An energy chain in a robot's lift column needs its fixed end held beside the mast, with no more than 10 N on it. Take the front edge of the mast's side face as datum: M4 threads lie 11 and 27 mm behind it at one height, and the chain's end lug goes against a face 10.25 mm inward of the side face, with M3 screws 89 and 107 mm forward and 8 mm higher. Between the two the carriage runs past, standing 2 mm out of the side face from 28 to 44 mm forward; the column cover's inside slopes in at 45 degrees and from 75 mm forward on lies 7 mm inward. Six leads, stacked from 27 to 57 mm above the M4 threads, must be tied on the way. Fifty a year, indoors.

The load is tiny and the path is awkward, so this is a strip of 2 mm S235, laser cut and folded three times. Milled from solid, nearly all of the block would become chips.

From the mast the strip leans outward and passes the carriage with about 3 mm to spare. It then turns in parallel to the cover's 45 degree flank, and ends flat behind the chain, 1.25 mm from the cover.

The strip is 28 mm high. A tongue 20 mm wide rises 48 mm above it on the leaning part, where the leads go by, and they are tied to that. The chain's M3 screws are threaded straight into the sheet. Four turns are enough for 10 N, and no nut has to fit in the narrow gap.

The model, in build123d:

```python
"""Chain bracket. Reaches from the mast's side round the carriage to the chain's fixed end.

Drawn where it stands in the robot: x outward from the mast's middle, y back, z up. The front edge of the mast's side face
is at x = 60, y = 73 (MAST_RAW is the front before 1 mm is milled off), and the M4 threads are at z = 540.
"""

import math
from build123d import *

CLEAR = {2: 2.4, 2.5: 2.9, 3: 3.4, 4: 4.5, 5: 5.5, 6: 6.6, 8: 9}
MAST_W = 120
MAST_D = 40
MAST_R = 6
MAST_RAW = 72
MAST_BACK = MAST_RAW + MAST_D
MAST_Y = MAST_RAW + MAST_D / 2
CHAIN = (12.5, 37)
CHAIN_X = 43.5
CHAIN_Y = -25
CHAIN_ENDS = (293, 540)
CHAIN_LUG = (2.25, 8, 18)
CHAIN_BRACKET_T, CHAIN_BRACKET_Z, CHAIN_TONGUE = 2, (526, 554), ((36, 56), 602)  # the leads are tied to its tongue
LEFT = (1, 0, 0)
RIGHT = (-1, 0, 0)
HANGING = (Align.CENTER, Align.CENTER, Align.MAX)


def facing(normal, points):
    return [Plane(point, z_dir=normal).location for point in points]


def holes(normal, points, d, depth):
    """Holes into a face that looks along normal."""
    with Locations(*facing(normal, points)):
        Cylinder(d / 2, depth, align=HANGING, mode=Mode.SUBTRACT)


def outline(points, plane=Plane.XY):
    """A polygon; a point's third number rounds its corner."""
    face = Face(Wire.make_polygon([p[:2] for p in points]))
    for x, y, *radius in points:
        if radius and radius[0]:
            face = face.fillet_2d(radius[0], [face.vertices().sort_by_distance((x, y, 0))[0]])
    return plane * (face if face.normal_at().Z > 0 else -face)


def level(z):
    return Plane.XY.offset(z)


def beside(path, offset):
    """A path moved to its right, and how far it turns to the left at each inner point."""
    ways = [math.atan2(b[1] - a[1], b[0] - a[0]) for a, b in zip(path, path[1:])]
    turns = [0, *((b - a + math.pi) % math.tau - math.pi for a, b in zip(ways, ways[1:])), 0]
    mitres = [(way + turn / 2, offset / math.cos(turn / 2)) for way, turn in zip(ways[:1] + ways, turns)]
    return [(p[0] + far * math.sin(a), p[1] - far * math.cos(a)) for p, (a, far) in zip(path, mitres)], turns


def edge_of(path, radii, offset):
    """The points of an outline that runs beside a bent path, with their radii."""
    points, turns = beside(path, offset)
    radii = [0, *(radii if isinstance(radii, (list, tuple)) else [radii] * (len(path) - 2)), 0]
    return [(x, y, r + math.copysign(1, turn) * offset if r else 0) for (x, y), turn, r in zip(points, turns, radii)]


def bent(path, radii, t, plane=Plane.XY):
    """The section of a sheet whose middle follows path."""
    return outline(edge_of(path, radii, t / 2) + edge_of(path, radii, -t / 2)[::-1], plane)


CHAIN_SCREWS = [[(CHAIN_Y + side * CHAIN_LUG[2] / 2, top + CHAIN_LUG[1]) for side in (-1, 1)] for top in CHAIN_ENDS]  # y and z: at the chain's moving end, and at its fixed end on this bracket
CHAIN_SEAT = CHAIN_X + CHAIN[0] / 2  # the bracket's inner face
CHAIN_BRACKET_SCREWS = [(MAST_Y + y, CHAIN_ENDS[1]) for y in (-8, 8)]
CHAIN_BRACKET = [(x + CHAIN_BRACKET_T / 2, y) for x, y in ((MAST_W / 2, MAST_BACK - MAST_R), (MAST_W / 2, 74), (69, 26), (CHAIN_SEAT, 7), (CHAIN_SEAT, -42))]

(low, high), (ys, top) = CHAIN_BRACKET_Z, CHAIN_TONGUE
with BuildPart() as bracket:
    extrude(bent(CHAIN_BRACKET, 1.5 * CHAIN_BRACKET_T, CHAIN_BRACKET_T, level(low)), high - low)
    (x0, y0), (x1, y1) = CHAIN_BRACKET[1:3]
    slant = Plane((x0, y0, 0), x_dir=(x1 - x0, y1 - y0, 0), z_dir=(y1 - y0, x0 - x1, 0))
    extrude(outline([(y0 - ys[1], high), (y0 - ys[0], high), (y0 - ys[0], top, 3), (y0 - ys[1], top, 3)], slant), CHAIN_BRACKET_T / 2, both=True)
    holes(LEFT, [(MAST_W / 2 + CHAIN_BRACKET_T, y, z) for y, z in CHAIN_BRACKET_SCREWS], CLEAR[4], CHAIN_BRACKET_T)
    holes(RIGHT, [(CHAIN_SEAT, y, z) for y, z in CHAIN_SCREWS[1]], 3, CHAIN_BRACKET_T)

result = bracket.part
```
